- Job: carries the control board, the cable clips and the supply socket in the bottom of an open-backed bench machine.
- Datum: midway between the front and rear bottom rails, 10 mm right of the frame's middle, level with the rails' tops. x right, y backward, z up.
- Rails: 20 mm wide, slotted for M5 nuts, axes at y = ±197.5. The frame ends at y = ±207.5.
- Board: 130 x 90 mm, centre at (0, −125), six holes at x = −60, 0, 60 and 40 mm before and behind its centre; its underside at z = 8.
- Clips, M3: at (25, 0), (−70, 60), (−50, 20), (−10, −178).
- Socket: 8 mm thread, facing backward at x = −42, z = 30, reached from behind the frame. Plugging in pushes with up to 30 N.
- Sag under 1 mm. Hands reach in here for service.
- 5 a year.

Board and clips want a floor between the rails, and the socket wants an upright wall at the back. One sheet does both: 2.28 mm 5052-H32, laser-cut and bent once, 160 mm wide and 420 mm long, with a 56 mm wall.

The wall's outer face stands 5 mm behind the frame. The bend takes up 4.8 mm of that, so the floor is already flat where it meets the rear rail.

Four M5 holes sit over the rails, 68 mm each side of the middle. Six 4.2 mm holes take pressed-in standoffs, 8 mm long from the floor's underside, which leave 5.7 mm of air under the board, and four 3.4 mm holes take the clips.

The floor weighs about 4 N and sags 5 x 4 x 395³ / (384 x 70,000 x 158) = 0.3 mm. The board and its wiring, put at 2 N and all at mid-span, add 2 x 395³ / (48 x 70,000 x 158) = 0.2 mm, which makes about 0.5 mm. The plug's 30 N puts about 6 MPa into the bend, taken over its whole width.

Since hands reach in, the cut edges are broken on both faces. The tray is too long for this shop's tumbler, so that is done on the mill, before black anodising.

The part in build123d (millimetres):

```python
"""Tray. The origin is the bend's outer corner, 212.5 mm behind the datum and level with it; x runs forward, y right, z up.
tray_x, jack_x and clip_places count x from the frame's middle, 10 mm left of the datum; panel_z counts from 20 mm below the datum."""

import math
from build123d import *

RIGHT, LEFT, BACK, FRONT, UP, DOWN = (Vector(v) for v in ((1, 0, 0), (-1, 0, 0), (0, 1, 0), (0, -1, 0), (0, 0, 1), (0, 0, -1)))
SIDES = (1, -1)
m3_clear = 3.4
m5_clear = 5.5
sheet, bend_r = 2.28, 2.5  # thickness, inside radius
profile = 20
half = profile / 2
frame_d = 415
post_y = frame_d / 2 - half
tray_x, tray_w, tray_wall_h, tray_r, tray_screws = 10, 160, 56, 4, 68
tray_back = frame_d / 2 + 5
panel_z, jack_x, jack_d = 50, -32, 8
standoff_d = 4.2
board_y = -125  # the board's centre
board_holes = [(x, s * 40) for x in (-60, 0, 60) for s in SIDES]
clip_places = {"sleeve": (35, 0, 180), "supply": (-60, 60, 180), "camera": (-40, 20, 180), "charge": (0, -178, 90)}  # x, y, turn


def outline(corners, plane=Plane.XY):
    """A sketch through corners (u, v) or (u, v, radius)."""
    with BuildSketch(plane) as sketch:
        turn = sum(a[0] * b[1] - a[1] * b[0] for a, b in zip(corners, [*corners[1:], corners[0]]))
        Polygon(*[c[:2] for c in (corners if turn > 0 else corners[::-1])], align=None)
        for u, v, r in (c for c in corners if len(c) > 2):
            fillet(sketch.vertices().sort_by_distance((u, v, 0))[0], r)
    return sketch.sketch


bend_out = bend_r + sheet


def leg(corners, holes):
    """A flat leg with holes (u, v, d) and slots (u, v, d, length along u)."""
    shape = outline(corners)
    with BuildSketch() as sketch:
        add(shape)
        for u, v, d, *length in holes:
            with Locations((u, v)):
                if length:
                    SlotCenterToCenter(length[0], d, mode=Mode.SUBTRACT)
                else:
                    Circle(d / 2, mode=Mode.SUBTRACT)
    return sketch.sketch


def bent(foot, web, span, angle=90):
    """Both legs are drawn from the bend's tangent line outward (u), along the bend (v)."""
    foot_plane = Plane((bend_out, 0, 0))
    lean = math.radians(angle)
    web_plane = Plane((bend_out - bend_r * math.sin(lean), 0, bend_out - bend_r * math.cos(lean)), x_dir=(-math.cos(lean), 0, math.sin(lean)), z_dir=(-math.sin(lean), 0, -math.cos(lean)))
    edge = outline([(span[0], 0), (span[1], 0), (span[1], sheet), (span[0], sheet)], Plane.YZ.offset(bend_out))
    with BuildPart() as part:
        extrude(foot_plane * foot, sheet)
        revolve(edge, Axis((bend_out, 0, bend_out), BACK), angle)
        extrude(web_plane * web, sheet)
    return part.part


def tab(length, v0, v1, r=2):
    return [(0, v0), (length, v0, r), (length, v1, r), (0, v1)]


def tray_legs():
    """u runs forward from the rear wall, v to the right."""
    w, u = tray_w / 2, lambda y: tray_back - bend_out - y
    foot = leg(tab(u(-frame_d / 2), -w, w, tray_r), [*[(u(t * post_y), s * tray_screws, m5_clear) for s in SIDES for t in SIDES],
                                                     *[(u(board_y + y), x, standoff_d) for x, y in board_holes],
                                                     *[(u(y), x - tray_x, m3_clear) for x, y, _ in clip_places.values()]])
    up = panel_z - profile - bend_out
    web = leg(tab(tray_wall_h - bend_out, -w, w, tray_r), [(up, jack_x - tray_x, jack_d + 0.3)])
    return foot, web, (-w, w)


result = bent(*tray_legs())
```
